Two 48 kg battery packs stand side by side on a steel tray in the bay under a mobile robot's deck, and slide out sideways for service. Design the guide that runs along one edge of both packs and stops them lifting or shifting as the machine jolts; allow 1 g upward. A second guide like it holds their opposite edge.

From the centre of the pair, the packs reach 280 mm each way along the guide. Their cases end 235 mm across, and a tongue 4 mm thick lies on the tray out to 263 mm. The tray ends at 285 mm. A removable bar closes each end of the guide, 285 mm from the centre, and presses on the packs through 6 mm rubber pads, squeezed by 1 mm; its M8 screw passes 262 mm across and 25 mm above the tray. Eight guides a year, for dry indoor use.

The tongue is the only thing to hold, so a plain bar with a step along its lower edge is enough. I saw it from 25.4 × 38.1 mm S355 flat bar, mill the step, and weld the guide to the tray.

The step is 14 mm deep and 4.4 mm high. That leaves 0.4 mm of play above the tongue and at its end, while 13.6 mm of tongue stays under the steel. The 33.7 mm of bar above the step hardly notices one pack's 470 N.

The guide is 570 mm long, so its ends meet the closing bars at 285 mm. Each end has an M8 thread 20 mm deep, 25 mm up. This height leaves over 16 mm of steel between thread and step. The threads are cut before welding, while the bar can still stand on end in a machine.

CAD program (build123d, mm):

```python
"""Battery guide."""

import math
from functools import cache
from build123d import *

def tan(degrees):
    return math.tan(math.radians(degrees))


T25 = 25.4
PITCH = {3: 0.5, 4: 0.7, 5: 0.8, 6: 1, 8: 1.25, 10: 1.5, 12: 1.75, 16: 2, 20: 2.5}
BATTERY_SIZE = (470, 280, 370)
BATTERY_TONGUE = (28, 4)
TONGUE_PLAY = 0.4
GUIDE_W = T25
GUIDE_H = 38.1
GUIDE_REBATE = (14, BATTERY_TONGUE[1] + TONGUE_PLAY)
GUIDE_SCREW_Z = 25
BATTERY_PAD = (30, 25, 6)
GUIDE_END = BATTERY_SIZE[1] + BATTERY_PAD[2] - 1  # the pads are squeezed by 1
CUT = Mode.SUBTRACT


def ahead(x):
    """Looks toward +x, with y and z as its axes."""
    return Plane.YZ.offset(x)


def behind(x):
    """Looks toward -x; its x runs against the piece's y."""
    return Plane((x, 0, 0), x_dir=(0, -1, 0), z_dir=(-1, 0, 0))


def spots(on, points):
    place = on.location if isinstance(on, Plane) else on
    return [place * Pos(x, y, 0) for x, y in points]


def block(x0, x1, y0, y1, z0, z1, mode=Mode.ADD):
    with Locations(((x0 + x1) / 2, (y0 + y1) / 2, (z0 + z1) / 2)):
        Box(abs(x1 - x0), abs(y1 - y0), abs(z1 - z0), mode=mode)


def half_section(*points):
    """Radius and height of a turned shape."""
    with BuildSketch(Plane.XZ) as sketch:
        Polygon(*points, align=None)
    return sketch.sketch


def tap_drill(size):
    return {8: 6.8, 12: 10.2}.get(size, size - PITCH[size])


@cache
def blind_thread(size, depth):
    """A thread at its major diameter, and the drill's run-out under it."""
    core, floor = tap_drill(size) / 2, depth + 3 * PITCH[size]
    with BuildPart() as hole:
        revolve(half_section((0, 0), (size / 2, 0), (size / 2, -depth), (core, -depth), (core, -floor), (0, -floor - core / tan(59))), Axis.Z)
    return hole.part


def tapped(on, points, size, depth):
    with Locations(*spots(on, points)):
        add(blind_thread(size, depth), mode=CUT)


@cache
def make_battery_guide():
    """The batteries' tongues slide under its rebate; x along it, y toward them from the middle of its width, which lies 262.1 mm across from the packs' centre, z up from the tray. The two guides are welded on with a gauge between them."""
    with BuildPart() as bar:
        block(-GUIDE_END, GUIDE_END, -GUIDE_W / 2, GUIDE_W / 2, 0, GUIDE_H)
        block(-GUIDE_END, GUIDE_END, GUIDE_W / 2 - GUIDE_REBATE[0], GUIDE_W / 2, 0, GUIDE_REBATE[1], CUT)
        for end in (ahead(GUIDE_END), behind(-GUIDE_END)):
            tapped(end, [(0, GUIDE_SCREW_Z)], 8, 20)
    return bar.part


result = make_battery_guide()
```
